The panel closes the rear of a welded steel wall cabinet and carries everything that hangs in it or on it. Datum: the panel's middle, seen from the front.
- It lies against the inside of the cabinet's rear flanges. These are 1.2 thick, reach 14 in from an outline of 400 x 600, and bend into the walls with an inside radius of 1.2. The space between the walls is 397.6 x 597.6.
- Four wall lugs are bolted on behind with M8 at (±170, ±270). The whole cabinet, 20 kg, may hang on the upper two.
- Six M8 studs stand forward from it: (±140, 168), (±140, -188), (-37.5, -235) and (137.5, -235).
- Indoor plant room; protection IP3X.
- 3,000 a year.

Nothing here needs a fold, so the panel is a flat laser blank of 1.2 mm DC01, the same thickness as the flanges, which suits spot welding. It is powder coated together with the body.

It measures 394 x 594. Each edge then stops 3 inside the cabinet's outline and 0.6 short of the flange's bend, so the sheet lies flat. It still overlaps the flange by 11, enough for a row of spot welds. The corners are rounded 2.

Only the lug bolts need holes: four of 9 for M8. With the cabinet on two lugs, each bolt carries 98 N, and 98 / (8 x 1.2) is about 10 MPa of bearing pressure. The six studs are welded to the face, so they leave no holes to seal.

The model, in OpenSCAD:

```openscad
// Back panel.

$fn = 96;

WIDTH = 400;
HEIGHT = 600;
SHEET = 1.2;
BACK_INSET = 3;
BACK_R = 2;
LUGS = [for (sz = [1, -1], sx = [-1, 1]) [sx * 170, sz * 270]];
LUG_HOLE = 9;

module rounded_rect(w, h, r) {
    offset(r) square([w - 2 * r, h - 2 * r], center = true);
}

linear_extrude(SHEET)
    difference() {
        rounded_rect(WIDTH - 2 * BACK_INSET, HEIGHT - 2 * BACK_INSET, BACK_R);
        for (p = LUGS)
            translate(p) circle(d = LUG_HOLE);
    }
```
